A gripper's flat motor drives a small gear train. This part carries the motor and one end of the countershaft, and keeps the gears' grease in. Datum: motor axis on the frame's ledge; Z points to the gears.

- Frame: pocket 50 x 32 mm, corners 6 mm, plus a lobe of 11.9 mm radius round the countershaft. M3 threads at (20, −11) and (−20, 11). Dowels of 3 mm, 3.5 mm proud, at (14.5, −11.5) and (−12, 11.5).
- Motor, below: 13 mm pilot, three M3 threads 4 mm deep on a 22 mm circle at 60°, 180° and 300°. Its 8.7 mm shaft ends in a pinion 5 mm long and 8 mm across, which must cover a wheel at Z = 0.5 to 4.5.
- Countershaft at (14.1, 3.8): ball bearing 4 x 8 x 3, gear-side face at Z = 0, loaded by 20 N.
- Air must pass at (−19, 0).
- The motor's heat leaves this way.
- 2,000 a year.

The pinion settles the thickness. It ends 8.7 mm from the motor's face and must reach Z = 4.5, so the plate may be 4.2 mm thick at most. The bearing needs 3 mm and a shoulder behind it. I take 4 mm, which leaves a 1 mm shoulder; its 6.8 mm hole means that only the outer ring touches it.

Gear centres depend on three features: the 13 mm motor bore, the 8.02 mm bearing seat and the dowel holes. All are milled in one set-up. The material is 6061-T6, which leads the motor's heat into the frame.

The motor bore goes right through and clears the 8 mm pinion, which is bonded on after the plate. The motor's screws sit in counterbores on 2 mm of metal, where low heads stay clear of a wheel that runs 0.5 mm away. The outline follows pocket and lobe with 0.3 mm of play, as the dowels do the locating. A 4 mm hole lets air through.

CAD program (CadQuery, mm):

```python
"""Motor plate. Carries the motor, whose face is z = 0, and the countershaft's near bearing, and is the lid of the gear room. The frame's ledge, the brief's Z = 0, is at z = 4 here."""

import math
import cadquery as cq

SHAFT_CHAMFER = 0.3
PLAY = 0.02
BEARING_BOND = 0.01  # a side: thin outer rings sit in aluminium with retaining compound
CLEARANCE = {3: 3.4, 4: 4.5, 6: 6.6, 8: 9, 10: 11}
MOTOR_POCKET = (50, 32)
MOTOR_POCKET_CORNER = 6
MOTOR_PILOT_R = 6.5
MOTOR_CIRCLE_R, MOTOR_COUNTERBORE, MOTOR_SCREW_SEAT = 11, 6.5, 2
MOTOR_PLATE = 4
PLATE_PLAY = 0.3
PLATE_AIR_HOLE = 4
PLATE_DOWEL = 3
PLATE_SCREWS, PLATE_DOWELS = [(20, -11), (-20, 11)], [(14.5, -11.5), (-12, 11.5)]  # x and y, seen along Z; the dowels fit one way only
MODULE = 0.4
PINION, WHEEL = dict(teeth=17, shift=0.5, width=5), dict(teeth=56, shift=-0.5, width=4)
GEAR_CENTRES, GEAR_TURN = MODULE * (PINION["teeth"] + WHEEL["teeth"]) / 2, 15  # the countershaft is turned toward +Y, to leave a corner for the plate's screw
GEAR_GAP = (PINION["width"] - WHEEL["width"]) / 2
COUNTER_RELIEF_R = 3.4
COUNTER_BEARING_R = 4
COUNTER_BEARING_W = 3
AIR_WELL_X = -19

COUNTER_X = GEAR_CENTRES * math.cos(math.radians(GEAR_TURN))
COUNTER_Y = GEAR_CENTRES * math.sin(math.radians(GEAR_TURN))


def tip_radius(gear):
    return MODULE * (gear["teeth"] / 2 + 1 + gear["shift"])


def led_in_bore(radius, depth):
    """A bore below z = 0, with its lead-in."""
    return (
        cq.Workplane("XZ")
        .polyline([(0, 0), (radius + SHAFT_CHAMFER, 0), (radius, -SHAFT_CHAMFER), (radius, -depth), (0, -depth)])
        .close()
        .revolve(360, (0, 0, 0), (0, 1, 0))
    )


def counter_seat():
    """Its shoulder touches the outer ring only."""
    relief = cq.Workplane("XY").circle(COUNTER_RELIEF_R).extrude(-MOTOR_PLATE)
    return led_in_bore(COUNTER_BEARING_R + BEARING_BOND, COUNTER_BEARING_W).union(relief)


length, width = [size - 2 * PLATE_PLAY for size in MOTOR_POCKET]

# the bulge over the wheel; its seam lies inside the plate
bulge = (
    cq.Workplane(cq.Plane(origin=(COUNTER_X, COUNTER_Y, 0), xDir=(-1, 0, 0), normal=(0, 0, 1)))
    .circle(tip_radius(WHEEL) + GEAR_GAP - PLATE_PLAY)
    .extrude(MOTOR_PLATE)
)

plate = (
    cq.Workplane("XY")
    .rect(length, width)
    .extrude(MOTOR_PLATE)
    .edges("|Z")
    .fillet(MOTOR_POCKET_CORNER - PLATE_PLAY)
    .union(bulge)
)

# the two corners where the bulge leaves the plate's side
side_end = width / 2 - (MOTOR_POCKET_CORNER - PLATE_PLAY)
plate = (
    plate.edges("|Z")
    .filter(lambda e: e.Center().x > length / 2 - 0.1 and abs(e.Center().y) < side_end - 0.5)
    .fillet(MOTOR_POCKET_CORNER)
)

plate = plate.cut(led_in_bore(MOTOR_PILOT_R, MOTOR_PLATE).rotate((0, 0, 0), (1, 0, 0), 180))
plate = plate.cut(counter_seat().translate((COUNTER_X, COUNTER_Y, MOTOR_PLATE)))

plate = (
    plate.faces(">Z")
    .workplane(origin=(0, 0, 0))
    .polarArray(MOTOR_CIRCLE_R, 60, 360, 3)
    .cboreHole(CLEARANCE[3], MOTOR_COUNTERBORE, MOTOR_PLATE - MOTOR_SCREW_SEAT)
    .pushPoints(PLATE_SCREWS)
    .hole(CLEARANCE[3])
    .pushPoints([(AIR_WELL_X, 0)])
    .hole(PLATE_AIR_HOLE)
)

for x, y in PLATE_DOWELS:
    plate = plate.cut(led_in_bore((PLATE_DOWEL + PLAY) / 2, MOTOR_PLATE).translate((x, y, MOTOR_PLATE)))

result = plate
```
